Inside a robot's telescopic leg a 25 mm steel ball screw turns at up to 3000 rpm, and with the leg short its last 611 mm hang free below the nut. This piece steadies the screw's tip in the hollow rod around it. It sits on a 12 mm journal at the end of the screw, 15.5 mm long, followed by an M10 thread with a washer and nut. The rod's bore is 27 mm; the rod doesn't turn, but slides past at up to 0.5 m/s, and greasy air has to get by. There are three legs to a robot, so 180 a year.

A 25 mm steel bar with 611 mm free at one end whirls at about 2900 rpm, just below the screw's top speed. Held at the tip, it whirls only at more than four times that speed. The guide therefore only has to limit the swing, and it can run with play: 26.6 mm outside in the 27 mm bore.

At 3000 rpm its rim rubs at about 4 m/s, so I turn it from acetal, which runs quietly on greased steel and doesn't score the bore. It is 16 mm long, half a millimetre more than the journal, so that the washer clamps it. A plain disc would act as a piston in the rod. Four grooves of 5 mm diameter, cut into the rim from the ends, let air and grease through and still leave 5 mm of wall round the bore.

The model, in FreeCAD:

```python
"""Tip guide. Steadies the screw's free end in the rod; its grooves let air and grease pass."""

import FreeCAD as App
import Part
from FreeCAD import Vector

LEAD_IN = 0.5                   # chamfer on seats and spigots
ROD_BORE = 27
GUIDE_H = 16

body = Part.makeCylinder((ROD_BORE - 0.4) / 2, GUIDE_H).cut(Part.makeCylinder(12 / 2, GUIDE_H))
rims = [e for e in body.Edges if isinstance(e.Curve, Part.Circle)]
body = body.makeChamfer(LEAD_IN, rims)

groove = Part.makeCylinder(5 / 2, GUIDE_H, Vector(ROD_BORE / 2, 0, 0))
grooves = [groove.rotated(Vector(0, 0, 0), Vector(0, 0, 1), 360 * k / 4) for k in range(4)]

result = body.cut(grooves).removeSplitter()
Part.show(result)
```
